Eight of these hold a 10 kg gantry's two base tracks to a machine table. Sizes are from a track's lower outside edge.
- The track's side has a slot for M4 nuts, 5.5 mm above that edge. Its position along the track should be adjustable.
- The table takes one M6 screw for each piece, driven from above beside the track.
- Leads 5.4 mm thick run under the track and must not be pinched.
- The lowest part of a moving carriage passes 27 mm above the edge.
- Load: 150 N in any direction.
- 4,000 a year.

One extruded section does the work of a bracket and a spacer. It is sawn into 50 mm lengths of 6063-T6 and drilled; at 4,000 a year the die is cheap for each piece.

The base is 10 mm thick, which lifts the track and leaves 4.6 mm over the thickest lead. It reaches 4 mm under the track, so weight bears on metal and not on the slot screws. A 3 mm cheek, 10 mm high, stands against the track's side. Two M4 screws pass through it, 26 mm apart, into nuts that can slide along the slot.

The M6 hole lies 9.5 mm out, midway between those screws, so its head clears theirs by 4.5 mm lengthwise. The base ends 16 mm out, 1.5 mm beyond a 10 mm screw head. Everything stays far below the carriage. Its outer corners are rounded by 3 mm.

CAD program (CadQuery, mm):

```python
"""Foot."""

import cadquery as cq

CLEAR = {3: 3.4, 4: 4.5, 5: 5.5, 6: 6.6}
FOOT_SLOT_Z = 5.5
FOOT_L = 50
FOOT_T = 10
FOOT_OUT = 16
FOOT_IN = 4
FOOT_R = 3
CHEEK_T, CHEEK_H, FOOT_SCREWS, FOOT_BOLT_X = 3, 10, 26, 9.5
SIDES = (-1, 1)


def foot_section():
    return (
        cq.Workplane("XZ")
        .polyline([
            (-FOOT_IN, -FOOT_T),
            (FOOT_OUT, -FOOT_T),
            (FOOT_OUT, 0),
            (CHEEK_T, 0),
            (CHEEK_T, CHEEK_H),
            (0, CHEEK_H),
            (0, 0),
            (-FOOT_IN, 0),
        ])
        .close()
    )


foot = (
    foot_section()
    .extrude(FOOT_L / 2, both=True)
    .faces(">X")
    .edges("|Z")
    .fillet(FOOT_R)
    .copyWorkplane(cq.Workplane("XY"))
    .pushPoints([(FOOT_BOLT_X, 0)])
    .hole(CLEAR[6])
    .copyWorkplane(cq.Workplane("YZ", origin=(CHEEK_T, 0, 0)))
    .pushPoints([(s * FOOT_SCREWS / 2, FOOT_SLOT_Z) for s in SIDES])
    .hole(CLEAR[4])
)

result = foot
```
